On the front of a walk-behind roof welder, half a turn of a hand lever moves the hot nozzle into the seam. This shaft joins that lever to the crank behind the front plate.

All positions are along the axis from the crank's rear face:

- Crank: bore 12, from 0 to 13.1, with a hole for a 4 mm spring pin at 5.
- Brass plain bearing: bore 12, from 13.3 to 31.
- Lever hub: starts at 31.2, bore 12 for 30 mm, with a 4 mm pin hole at 47. Seen from the lever's end, this hole stands 63 degrees anticlockwise of the crank's.

A connecting rod sweeps across the axis only 0.2 mm behind the crank. The hand puts in an estimated 2 N m, at a handle 75 mm out. It works outdoors in dust and damp, without oil. Plan for 1,000 a year.

Crank, bearing and lever all have 12 mm bores, so a plain shaft of one diameter serves all three. It is turned from 303 bar, cross-drilled and ground centreless; stainless on brass tolerates damp.

- **Diameter.** 11.96 mm leaves 0.04 mm for running and for sliding the crank and lever on.
- **Length.** 60 mm. The rear end lies level with the crank, since the connecting rod passes 0.2 mm behind it. The front end stops 1.2 mm short of the end of the lever's reamed bore, so the hub never bottoms on it.
- **Pin holes.** Two 4 mm through holes, at 5 and 47 mm, turned 63 degrees to each other. This angle sets the lever to the crank. 2 N m across 12 mm is 167 N at each side of a pin, which is light.
- **Ends.** 0.5 mm chamfers lead it into the bores.

The model, in CadQuery:

```python
"""Lever shaft."""

import cadquery as cq

LEVER_ANGLE = -18  # the hand lever's angle from level at welding; minus is below
LEVER_SHAFT_D = 12


def pin(d, length, lead=0.4):
    return cq.Workplane("XY").circle(d / 2).extrude(length).edges("%CIRCLE").chamfer(lead)


crank_cross = (
    cq.Workplane("YZ", origin=(0, 0, 5))
    .circle(4 / 2)
    .extrude(7, both=True)
    .rotate((0, 0, 0), (0, 0, 1), 45)
)
lever_cross = (
    cq.Workplane("XZ", origin=(0, 0, 47))
    .circle(4 / 2)
    .extrude(7, both=True)
    .rotate((0, 0, 0), (0, 0, 1), -LEVER_ANGLE)
)

shaft = pin(LEVER_SHAFT_D - 0.04, 60, 0.5).cut(crank_cross).cut(lever_cross)

result = shaft
```
